Two of these per craft, 100,000 a year, fix a carbon axle of 1.98 mm diameter to the frame of a caged quadcopter without a hole or notch in the axle. Measured from the craft's centre along the axle, each stands in a tray from 14.5 to 23.2 mm, with a wall at the inboard end and none outboard; the tray's floor is 5.5 mm below the axle's centre line, 3.8 mm wide and slightly wider above, with a clearance hole at 21.6 mm for a 1.4 × 4 mm screw that comes up through 1 mm of floor. A side knock pushes the axle inward with 32 N, and the axle must come out of the frame for repair.

Since the axle can't be drilled, I bond it. The carrier is a moulded ABS block 8.7 mm long with a 2.06 mm bore, which leaves 0.04 mm all round for glue. The bond area is π × 1.98 × 8.7 = 54 mm², so 32 N gives 0.6 MPa. The bore widens toward both ends, because two side cores meet in its middle, and the flared mouths lead the axle in.

The block fills the tray's length, so its inboard end passes the knock to the wall and the screw only holds it down. The foot narrows to 3.7 mm, and a bevel takes it to 3.1 mm at the sole, to enter the tray. A 1.1 mm pilot runs 3.6 mm up from the sole and stops about 0.8 mm short of the bore, so the screw can't touch the carbon. A pocket beside it keeps the foot's walls near 1 mm, against sink marks; they are thicker only round the pilot, with 1.3 mm at its sides and about 1.8 mm toward the pocket. Once the wheels are off, and the canopy and board that lie over the axle, undoing both carriers' screws frees the axle with its carriers.

The model, in build123d:

```python
"""Axle carrier. Bonded on the axle. Its foot stands in the frame's cradle and takes a screw from below, whose hole ends short of the axle."""

import math
from build123d import *

GLUE_GAP = 0.08
LEAD_IN = 0.3
DRAFT = 1
AXLE_D = 2
AXLE_UNDER = 0.02
CARRIER_W = 3.9
CARRIER_X = (14.5, 23.2)
CARRIER_POCKET = (3.6, 1.8)
CARRIER_PILOT_L = 3.6
AXLE_SCREW_X = 21.6
FRAME_Z = -6.5
FRAME_T = 1
PILOT_D = 1.1
MIN = (Align.CENTER, Align.CENTER, Align.MIN)


def lean(length, degrees=DRAFT):
    return length * math.tan(math.radians(degrees))


def carrier_bores():
    """The bore for the axle, in two halves that widen toward the carrier's ends."""
    middle, r, halves = sum(CARRIER_X) / 2, (AXLE_D - AXLE_UNDER + GLUE_GAP) / 2, []
    for end, way in zip(CARRIER_X, (-1, 1)):
        with BuildPart(mode=Mode.PRIVATE) as bore:
            with BuildSketch(Plane.XY):
                Polygon((middle, 0), (end, 0), (end, r + LEAD_IN), (end - way * LEAD_IN, r + lean(abs(end - middle), 0.6)), (middle, r), align=None)
            revolve(axis=Axis.X)
        halves.append(bore.part)
    return halves


(inner, outer), half, foot, bores = CARRIER_X, CARRIER_W / 2, FRAME_Z + FRAME_T, carrier_bores()
sole = half - lean(-foot)
with BuildPart() as carrier:
    with BuildSketch(Plane.YZ.offset(inner)):
        Circle(half)
        Polygon((-sole + LEAD_IN, foot), (sole - LEAD_IN, foot), (sole, foot + LEAD_IN), (half, 0), (-half, 0), (-sole, foot + LEAD_IN), align=None)
    extrude(amount=outer - inner)
    for bore in bores:
        add(bore, mode=Mode.SUBTRACT)
    with BuildSketch(Plane.XY.offset(foot)):
        with Locations((inner + 1.2 + CARRIER_POCKET[0] / 2, 0)):
            RectangleRounded(*CARRIER_POCKET, 0.4)
    extrude(amount=CARRIER_PILOT_L - 0.2, taper=DRAFT, mode=Mode.SUBTRACT)
    with Locations((AXLE_SCREW_X, 0, foot)):
        Cylinder(PILOT_D / 2, CARRIER_PILOT_L, align=MIN, mode=Mode.SUBTRACT)

result = carrier.part
```
